- Roof of a racing quadcopter's body: clamps four arms onto posts and carries camera and battery.
- Datum: craft centre, +y to the tail, mm.
- Post screws M2.5: (±19.4, ±45.5), (±22.3, ±33.1). A crash puts 2.0 N·m into one corner.
- Camera, 26 wide, tilts 0 to 45° about an axis at y −60.4, 8 above the roof, and dips through it. Its 17 mm lens reaches 15 from the axis.
- Camera housing: 2.2 mm screws at (±11.2, −72); two hooks at x ±6 grip an edge at y −39.2.
- Side walls: 2 mm pegs, 1.1 long, from below at (±19.2, −55.5), (±17.6, ±16).
- Tail piece rises through it, 20 wide, from y 45 back.
- Battery 31 wide, strap 14 × 1.1. A 10.2 × 5.2 plug passes at (−3.5, −33.5).
- 5,000 a year; carbon-fibre sheet can't be cut.

Phenolic laminate, 2 mm thick, is light and routes cleanly, and carbon fibre isn't available. The wall pegs sit in blind holes 1.3 mm deep. They are the only one-sided feature, so the sheet is cut underside up and needs no second set-up.

The camera window is 27.2 mm wide, 0.6 mm clear a side, with a narrow nose to y −76.8 for the lens, which dips below the roof's upper face at level. The rear notch gives the tail piece 0.3 mm a side.

Strap slots stand 32 mm apart inside, just past the 31 mm battery. At 22 mm long they let the strap shift nearly 4 mm either way. The price is a web only 1.9 mm wide outside each slot. The lead slot, 10.8 × 5.8 mm, passes the plug already soldered to its leads.

Eight chevron openings take out about 1 g. Strength at the arm roots under 2.0 N·m is to be tested.

The part in CadQuery (millimetres):

```python
"""Top plate."""

import math
import cadquery as cq

DIAGONAL, MOTOR_X = 155, 60.5
MOTOR_Y = math.sqrt((DIAGONAL / 2) ** 2 - MOTOR_X**2)
CORNERS = [(-1, -1), (1, -1), (1, 1), (-1, 1)]  # seen from ahead: front left, front right, rear right, rear left
SHEET = 2
BUTTON_HEAD = 1.4  # the body stands on the heads of its lower screws
POST_H = 15
Z_DECK = BUTTON_HEAD + SHEET
Z_ARM = Z_DECK + POST_H
M25_HOLE, M2_HOLE = 2.7, 2.2
CROWN_HALF = 10
CROWN_FRONT = 45
CROWN_PLAY = 0.3
TOP_OUTLINE = [(19, -81.4, 20), (23, -50, 60), (26.6, -31.3, 2), (20.3, -26, 9), (20.3, 26, 9), (26.6, 31.3, 2), (22.8, 51.5, 16), (16.5, 60.3, 14),
               (CROWN_HALF + CROWN_PLAY, 63.2, 0.8), (CROWN_HALF + CROWN_PLAY, CROWN_FRONT - CROWN_PLAY, 1.6)]
CAMERA_WINDOW = [(5, -76.8, 3), (6.5, -69, 1.5), (13.6, -67.5, 4), (13.6, -39.2, 1.5)]
SLOT_X0, SLOT_X1, SLOT_Y, SLOT_H, SLOT_RISE, SLOT_PITCH, SLOT_ROWS, SLOT_R = 2.3, 11.4, -20.6, 5.8, 4.4, 10.3, 4, 1.1
STRAP_SLOT_X, STRAP_SLOT = 17.2, (22, 2.4)
LEAD_AT = (-3.5, -33.5)
LEAD_SLOT = (10.8, 5.8, 1.2)
NOSE_SCREWS = [(-11.2, -72), (11.2, -72)]
NOSE_HOLE = 2.4
HEAD_PEGS = [(19.2, -55.5), (17.6, -16), (17.6, 16)]  # pegs of the side wall at +x, in the top plate
HEAD_HOLE_DEPTH = 1.3
ARM_SWEEP, ARM_L, ROOT_PITCH = 13, 40.7, 12.7


def sin(degrees):
    return math.sin(math.radians(degrees))


def cos(degrees):
    return math.cos(math.radians(degrees))


def arm_place(k):
    """Underside of arm k at its motor's axis, +x outward."""
    sx, sy = CORNERS[k]
    angle = math.degrees(math.atan2(sy * sin(ARM_SWEEP), sx * cos(ARM_SWEEP)))
    return cq.Location((sx * MOTOR_X, sy * MOTOR_Y, Z_ARM), (0, 0, 1), angle)


def spot(place, x, y, z=0):
    return (place * cq.Location((x, y, z))).toTuple()[0]


ARMS = [arm_place(k) for k in range(4)]
ROOT_HOLES = [(-ARM_L, -ROOT_PITCH / 2), (-ARM_L, ROOT_PITCH / 2)]
POSTS = [spot(place, *hole)[:2] for place in ARMS for hole in ROOT_HOLES]
HEAD_HOLES = [(side * x, y) for side in (-1, 1) for x, y in HEAD_PEGS]


def outline(corners):
    """A closed wire with straight sides and round corners (x, y, radius)."""
    wire = cq.Workplane("XY")
    for i, (x, y, r) in enumerate(corners):
        before, after = corners[i - 1], corners[(i + 1) % len(corners)]
        here = cq.Vector(x, y)
        a = (cq.Vector(before[0], before[1]) - here).normalized()
        b = (cq.Vector(after[0], after[1]) - here).normalized()
        half = math.acos(a.dot(b)) / 2
        start, end = here + a * (r / math.tan(half)), here + b * (r / math.tan(half))
        middle = here + (a + b).normalized() * (r / math.sin(half) - r)
        wire = wire.lineTo(start.x, start.y) if i else wire.moveTo(start.x, start.y)
        wire = wire.threePointArc((middle.x, middle.y), (end.x, end.y))
    return wire.close()


def both_sides(half):
    return half + [(-x, y, r) for x, y, r in reversed(half)]


CHEVRONS = [[(side * x, SLOT_Y + row * SLOT_PITCH + y, SLOT_R) for x, y in ((SLOT_X0, 0), (SLOT_X1, SLOT_RISE), (SLOT_X1, SLOT_RISE + SLOT_H), (SLOT_X0, SLOT_H))]
            for row in range(SLOT_ROWS) for side in (-1, 1)]

plate = outline(both_sides(TOP_OUTLINE)).extrude(SHEET)
for opening in [both_sides(CAMERA_WINDOW)] + CHEVRONS:
    plate = plate.cut(outline(opening).extrude(SHEET))

lead_slot = (
    cq.Workplane("XY", origin=(*LEAD_AT, 0))
    .rect(*LEAD_SLOT[:2])
    .extrude(SHEET)
    .edges("|Z")
    .fillet(LEAD_SLOT[2])
)
strap_slots = (
    cq.Workplane("XY")
    .pushPoints([(-STRAP_SLOT_X, 0), (STRAP_SLOT_X, 0)])
    .slot2D(*STRAP_SLOT, 90)
    .extrude(SHEET)
)
posts = cq.Workplane("XY").pushPoints(POSTS).circle(M25_HOLE / 2).extrude(SHEET)
nose_screws = cq.Workplane("XY").pushPoints(NOSE_SCREWS).circle(NOSE_HOLE / 2).extrude(SHEET)
head_holes = cq.Workplane("XY").pushPoints(HEAD_HOLES).circle(M2_HOLE / 2).extrude(HEAD_HOLE_DEPTH)

result = plate.cut(strap_slots).cut(lead_slot).cut(posts).cut(nose_screws).cut(head_holes)
```
